A glazed cabinet door, 842 high, 26 thick and about 5 kg, needs its hinge-side upright. There are 240 a year, for dry rooms, in dark unstained wood.

Datum: mid-height, hinge edge, front face; all in mm. The door's two rails butt against the upright 70 from the hinge edge. Their tenons are 9.8 thick and 30 long, centred 13 behind the front, from 371 to 401 above and below. The pane is 4 thick, lies 8 behind the front, and ends 61.5 from the hinge edge and 369.5 above and below. Loose strips 10 x 12 hold it from behind, 12 along the door's thickness, so that it can be changed.

Two 75 x 50 butt hinges are centred 311 above and below. Their pin is 2 in front of the face and 1 outside the edge; the leaf's back lies 3.4 from the pin. Three 4 x 25 screws a leaf sit 12.4, 16.4 and 12.4 from the pin, 28 apart. Each hinge sees 15 N sideways.

Walnut, 70 x 26 mm in section, gives the colour without stain and leaves 39 mm of solid wood behind the 31 mm deep mortises. The router cuts the rebate and mortises, then the hinge recesses in the opposite edge.

The rebate is 10 mm wide, which leaves the pane 1.5 mm of room at its edge. It is open to the back, 18 mm deep: 4 for glass, 12 for the strip and 2 to spare. An 8 mm lip remains in front.

The tenons start where the rebate ends; only the mortises' round ends run 4 mm into it. The mortises stop about 16 mm short of the stile's ends.

Each hinge recess is 75.6 x 23.3 mm and 2.4 deep, which brings the leaf's back to 3.4 mm from the pin. Pilots of 2.8 mm follow the hinge's staggered holes, 10.4 and 14.4 mm behind the front, so the three screws do not share one line of grain.

CAD program (OpenSCAD, mm):

```openscad
// Upper hinge stile.

$fn = 96;

HEIGHT = 1850;
POST_W = 60;
FOOT_H = 30;  // room under the base rails
BASE_H = 35;
BOARD = 26;  // thickness of shelves, floor, top and doors
SHELVES = 5;
SHELF_PITCH = 289;
EASE = 1.5;  // on the long edges of frames and the front edges of shelves
GROOVE = 10;
MORTISE_D = 31;
BITE = 0.8;  // a mortise's round ends close in on the tenon's corners, and so place the rail
SHOULDER = 20;
GAP = 2;
STILE_W = 70;
GLAZED_RAIL_W = 60;
REBATE = 10;
HINGE_L = 75;  // length along the pin
HINGE_W = 50;  // width, open flat
HINGE_T = 1.5;  // leaf thickness
HINGE_K = 6.8;  // knuckle diameter
HINGE_HX = [12.4, 16.4, 12.4];  // each hole of a leaf: from the pin's axis
HINGE_HY = [-28, 0, 28];  // each hole of a leaf: along the pin, from the middle
LEAF_HOLES = [for (i = [0 : len(HINGE_HX) - 1]) [HINGE_HX[i], HINGE_HY[i]]];
HINGE_FROM_END = 110;
PIN_OUT = 2;  // the pin stands in front of the frame
RECESS_L = HINGE_L + 0.6;
RECESS_W = HINGE_W / 2 - PIN_OUT + 0.3;
RECESS_D = (HINGE_K - GAP) / 2;
RECESS_R = 1.5;  // the recess's routed corners
HINGE_SCREW = [4, 25, 2.8];
SIDES = [-1, 1];
SILL = FOOT_H + BASE_H;
HEAD = HEIGHT - POST_W;
LEVELS = [for (k = [0 : SHELVES]) SILL + k * SHELF_PITCH];  // undersides of floor and shelves
MIDDLE = LEVELS[3];
LIP = (BOARD - GROOVE) / 2;
SPLIT = MIDDLE + BOARD / 2;
UPPER_H = HEAD - SPLIT - 1.5 * GAP;
GLAZED_H = UPPER_H - 2 * GLAZED_RAIL_W;
eps = 0.01;

function pilot_depth(screw, through) = screw[1] - through + 1;

module rounded_rect(size, r, center = false) {
    offset(r = r) offset(delta = -r) square(size, center = center);
}

// The upright mortise for a tenon from z0 to z1, or a groove, in the stile's inner edge.
module slot_tool(z0, z1, depth) {
    translate([STILE_W - depth, BOARD / 2, (z0 + z1) / 2])
        rotate([90, 0, 90])
            linear_extrude(depth + eps)
                hull()
                    for (e = SIDES)
                        translate([0, e * (abs(z1 - z0) / 2 - BITE)])
                            circle(d = GROOVE);
}

// Recess and pilot holes for a hinge leaf, in a face at x = 0 whose front edge is y = 0.
module recess_tool() {
    translate([-eps, 0, 0])
        rotate([90, 0, 90]) {
            linear_extrude(RECESS_D + eps)
                rounded_rect([2 * RECESS_W, RECESS_L], RECESS_R, center = true);
            for (p = LEAF_HOLES)
                translate([p[0] - PIN_OUT, p[1], 0])
                    cylinder(d = HINGE_SCREW[2], h = RECESS_D + pilot_depth(HINGE_SCREW, HINGE_T) + eps);
        }
}

module stile() {
    height = UPPER_H;
    inside = GLAZED_H / 2 + REBATE;
    difference() {
        linear_extrude(height, center = true)
            rounded_rect([STILE_W, BOARD], EASE);
        slot_tool(-inside - GROOVE, inside + GROOVE, REBATE);
        for (e = SIDES)
            slot_tool(e * inside, e * (height / 2 - SHOULDER), MORTISE_D);
        // rebate
        translate([STILE_W - REBATE, LIP, -inside])
            cube([2 * REBATE, BOARD, 2 * inside]);
    }
}

difference() {
    stile();
    for (e = SIDES)
        translate([0, 0, e * (UPPER_H / 2 - HINGE_FROM_END)])
            recess_tool();
}
```
